A crop-spraying multicopter has a hub at each end and an open tank bay between. This part is the right-hand beam that joins the hubs. Datum: middle of its outer face; x lengthwise toward the tail, y outward, z up.

- Bending in the upright plane: up to 232 N m.
- The tank's shoulder rests on its top from x = −85 to 55.
- It stands between floor plates 60 mm apart. One M4 screw per plate enters at x = ±146, y = −10.
- A hub block bears on the outer face at each end, with 8 mm dowels at x = ±143 and ±169, z = 0, and M6 screws at x = ±153.5, z = ±18. A separate backing piece inside takes them.
- M4 screws cross it at x = 81, z = ±24, and at x = −58 and 50, z = −20.
- A 12 × 25 mm cable sleeve runs through it lengthwise.
- The tank begins at y = −28, behind a 6 mm slide plate.
- Spray and washing; 600 a year.

The beam must be deep, narrow and hollow, which is a stock box section: 20 × 60 × 2 mm in 6061-T6, sawn to 372 mm, drilled and anodised. The 60 mm depth fills the space between the floor plates. The 20 mm width leaves 2 mm between slide plate and tank.

At the crossing screws at x = 81 the section modulus falls from 4,195 to about 3,370 mm³. The full 232 N m there would give 69 MPa, far below the alloy's yield of about 275 MPa.

Crossing M4 screws would crush a hollow box. Their holes are therefore 6.2 mm in the outer wall and 4.5 mm in the inner one, so that a spacer can go in from outside and stand on the inner wall. The spacer is 6 mm across: a 6 mm hole would leave it no play, and anodising would narrow that hole further. At the ends the inner wall stays whole: the outer one is drilled for the hub block, and top and bottom for the floor plates' screws. The dowel holes are 8.1 mm there: the hub block and the backing piece locate the dowels, and the thin wall must not fight them.

The part in OpenSCAD (millimetres):

```openscad
// Side rail. The origin is the middle of the section: x points to the tail, z up, and y outward, with the outer face at y = 10.

$fn = 96;
eps = 0.01;

ARM_Z = 576;
HUB_H = 60;
RAIL_W = 20;
RAIL_WALL = 2;
RAIL_END = 186;
RAIL_SCREWS = [for (z = [-18, 18]) [153.5, z]];
RAIL_DOWELS = [143, 169];
RAIL_DOWEL_PASS = 8.1;
INSERT_SCREW_X = 146;
BULKHEAD_FLANGE = 10;
MID_BULKHEAD_X = 81;
TANK_GUIDE_SCREWS = [-58, 50];
TANK_GUIDE_Z = 556;
CRUSH_SLEEVE_D = 6;  // round each screw through a rail; it stands on the inner wall
CRUSH_SLEEVE_PASS = CRUSH_SLEEVE_D + 0.2;  // lets the sleeve in through the anodised outer wall
CLEAR_4 = 4.5;
CLEAR_6 = 6.6;
SIGNS = [-1, 1];

BULKHEAD_PORTS = [for (s = SIGNS) s * (HUB_H - BULKHEAD_FLANGE - 2) / 2];
SLEEVE_SPOTS = concat(
    [for (z = BULKHEAD_PORTS) [MID_BULKHEAD_X, z]],
    [for (x = TANK_GUIDE_SCREWS) [x, TANK_GUIDE_Z - ARM_Z]]
);

module bore(d, depth) {
    translate([0, 0, -eps])
        cylinder(d = d, h = depth + eps);
}

// Bore from the outer wall inward.
module side_bore(x, z, d, depth, hand) {
    translate([x, hand * RAIL_W / 2, z])
        rotate([hand * 90, 0, 0])
            bore(d, depth);
}

// Hand 1 is the right rail, whose outer wall looks to +y.
module rail_holes(hand) {
    wall = RAIL_WALL + 3;

    for (p = SLEEVE_SPOTS) {
        side_bore(p[0], p[1], CLEAR_4, RAIL_W + 2, hand);
        side_bore(p[0], p[1], CRUSH_SLEEVE_PASS, wall, hand);
    }
    for (s = SIGNS) {
        for (p = RAIL_SCREWS)
            side_bore(s * p[0], p[1], CLEAR_6, wall, hand);
        for (x = RAIL_DOWELS)
            side_bore(s * x, 0, RAIL_DOWEL_PASS, wall, hand);
        for (t = SIGNS)
            translate([s * INSERT_SCREW_X, 0, t * HUB_H / 2])
                rotate([90 + t * 90, 0, 0])
                    bore(CLEAR_4, wall);
    }
}

module rail(hand) {
    difference() {
        rotate([90, 0, 90])
            linear_extrude(height = 2 * RAIL_END, center = true)
                difference() {
                    square([RAIL_W, HUB_H], center = true);
                    square([RAIL_W - 2 * RAIL_WALL, HUB_H - 2 * RAIL_WALL], center = true);
                }
        rail_holes(hand);
    }
}

hand = 1;

rail(hand);
```
